- Carries a servo motor's rotor and drives the customer's coupling; up to 3,000 r/min.
- Datum: the motor's mounting face, z to the rear.
- Coupling: 24 h6, plain, tip at z = -55, 50 usable.
- Lip seal for a 30 shaft, z = 3 to 9.
- Front bearing, bore 30, z = 11 to 27, fitted over the tip and held both ways; 30 × 1.5 circlip in front.
- Rotor: sheets and end plates of bore 36, z = 31 to 93, pressed on from the rear; the sheets have a key 5.9 wide and 2.5 high.
- Rear bearing, bore 20, z = 104 to 118, free to float in its housing.
- Encoder coupling: a tongue 3.4 high that works in a 3 wide slot across a 15 mm end at z = 122.5.
- Loads: 980 N across the tip, 490 N along the shaft, 21.5 N m peak.
- 30,000 a year.

Everything slides on from one end or the other, so diameters rise from both ends to a single 39 mm collar. It stops the front bearing on one side and the rotor on the other.

I turn it from C45 bar on centres. The seal's track is induction-hardened, and the seats are ground. The track is 29.9, just under the 30.015 bearing seat, so the bearing passes over it without scraping; a taper from 27.3 opens the seal's lip.

Bending is worst in the wheel relief at the end of the 24 mm journal: 980 N × 50 mm on a 23.5 mm section gives 38 MPa. The circlip groove sees about 28.

The keyway is 6 wide and 3 deep, and runs out at the rear of the core seat so that the sheets' keys can enter. The tail slot is 3.6 deep, 0.2 more than the tongue, with a tapered mouth that finds it during blind assembly.

CAD program (CadQuery, mm):

```python
"""Shaft."""

import math
import cadquery as cq

LEAD_IN = 0.5
SHAFT_D, TIP_Z, SHOULDER_Z, TIP_CHAMFER, CENTRE_D = 23.99, -55, -5, 1, 5  # 24 h6
TRACK_D, TRACK_NOSE = 29.9, 27.3
FRONT_BEARING, FRONT_BEARING_Z = (30, 62, 16), 11  # 6206
REAR_BEARING, REAR_BEARING_Z = (20, 47, 14), 104  # 6204
SEAT_FIT, FRONT_SEAT_FIT, CORE_FIT = 0.01, 0.015, 0.06  # the locating bearing sits on m5 and in K7
CIRCLIP_T, CIRCLIP_GROOVE_D, CIRCLIP_GROOVE_W = 1.5, 28.6, 1.6  # DIN 471
COLLAR_D, CORE_BORE, NECK_D, TAIL_D, TAIL_Z, TAIL_CENTRE_D = 39, 36, 26, 15, 122.5, 5
RELIEF_W, RELIEF_DEPTH = 1.3, 0.25  # run-outs for the grinding wheel
KEYWAY_W = 6
KEYWAY_DEPTH = 3
SLOT_W, SLOT_DEPTH, SLOT_LEAD, SLOT_LEAD_ANGLE = 3, 3.6, 0.8, 30  # Oldham coupling
SHEET = 0.5
SHEETS = 112
STACK_Z = 34
STACK = SHEET * SHEETS
STACK_END_Z = STACK_Z + STACK
PLATE_T = 3


def slope(length, angle):
    return length * math.tan(math.radians(angle))


def section(points):
    """Half a section through the axis, from corners (radius, z)."""
    return cq.Workplane("XZ").polyline(points).close()


def coupling_slot():
    """Along y, from z = 0 on, with its lead-in."""
    half = [(SLOT_W / 2 + slope(SLOT_LEAD, SLOT_LEAD_ANGLE), 0), (SLOT_W / 2, SLOT_LEAD), (SLOT_W / 2, SLOT_DEPTH)]
    return section([*half, *[(-x, z) for x, z in half[::-1]]]).extrude(TAIL_D, both=True)


FRONT_SHOULDER_Z = FRONT_BEARING_Z + FRONT_BEARING[2]
CORE_Z, CORE_END_Z = STACK_Z - PLATE_T, STACK_END_Z + PLATE_T + 1
REAR_SEAT_END_Z = REAR_BEARING_Z + REAR_BEARING[2] + LEAD_IN
FRONT_SEAT_R, CORE_SEAT_R, REAR_SEAT_R = (FRONT_BEARING[0] + FRONT_SEAT_FIT) / 2, (CORE_BORE + CORE_FIT) / 2, (REAR_BEARING[0] + SEAT_FIT) / 2
CIRCLIP_GROOVE_Z = FRONT_BEARING_Z - CIRCLIP_T - 0.02  # the groove's spare width lies under the bearing
KEYWAY_Z = CORE_Z + KEYWAY_W / 2


def shaft_front():
    """From the tip to the collar."""
    r, track, seat = SHAFT_D / 2, TRACK_D / 2, FRONT_SEAT_R
    return [(r - TIP_CHAMFER, TIP_Z), (r, TIP_Z + TIP_CHAMFER), (r, SHOULDER_Z), (TRACK_NOSE / 2, SHOULDER_Z), (track, SHOULDER_Z + 3),
            (track, CIRCLIP_GROOVE_Z + 0.5), (seat, FRONT_BEARING_Z - 0.5), (seat, FRONT_SHOULDER_Z), (COLLAR_D / 2, FRONT_SHOULDER_Z), (COLLAR_D / 2, CORE_Z)]


def shaft_rear():
    """From the tail to the collar."""
    seat, core = REAR_SEAT_R, CORE_SEAT_R
    return [(TAIL_D / 2 - LEAD_IN, TAIL_Z), (TAIL_D / 2, TAIL_Z - LEAD_IN), (TAIL_D / 2, REAR_SEAT_END_Z), (seat - LEAD_IN, REAR_SEAT_END_Z),
            (seat, REAR_SEAT_END_Z - LEAD_IN), (seat, REAR_BEARING_Z), (NECK_D / 2, REAR_BEARING_Z), (NECK_D / 2, CORE_END_Z),
            (core - LEAD_IN, CORE_END_Z), (core, CORE_END_Z - 1), (core, CORE_Z)]


SHAFT_GROOVES = [(SHAFT_D / 2 - RELIEF_DEPTH, SHOULDER_Z - RELIEF_W, RELIEF_W), (CIRCLIP_GROOVE_D / 2, CIRCLIP_GROOVE_Z, CIRCLIP_GROOVE_W),
                 (FRONT_BEARING[0] / 2 - RELIEF_DEPTH, FRONT_SHOULDER_Z - RELIEF_W, RELIEF_W), (CORE_BORE / 2 - RELIEF_DEPTH, CORE_Z, RELIEF_W),
                 (REAR_BEARING[0] / 2 - RELIEF_DEPTH, REAR_BEARING_Z, RELIEF_W)]

tail_centre = [(TAIL_CENTRE_D / 2, TAIL_Z), (0, TAIL_Z - slope(TAIL_CENTRE_D / 2, 60))]
tip_centre = [(0, TIP_Z + slope(CENTRE_D / 2, 60)), (CENTRE_D / 2, TIP_Z)]
shaft = section([*tip_centre, *shaft_front(), *shaft_rear()[::-1], *tail_centre]).revolve(360, (0, 0, 0), (0, 1, 0))
for r, z, w in SHAFT_GROOVES:
    shaft = shaft.cut(section([(r, z), (r + 2, z), (r + 2, z + w), (r, z + w)]).revolve(360, (0, 0, 0), (0, 1, 0)))

keyway = (  # for the laminations' keys
    cq.Workplane("YZ", origin=(CORE_BORE / 2 - KEYWAY_DEPTH, 0, (KEYWAY_Z + CORE_END_Z + 1) / 2))
    .slot2D(CORE_END_Z + 1 - KEYWAY_Z + KEYWAY_W, KEYWAY_W, 90)
    .extrude(2 * KEYWAY_DEPTH)
)
shaft = shaft.cut(keyway)
shaft = shaft.cut(coupling_slot().rotate((0, 0, 0), (1, 0, 0), 180).translate((0, 0, TAIL_Z)))

result = shaft
```
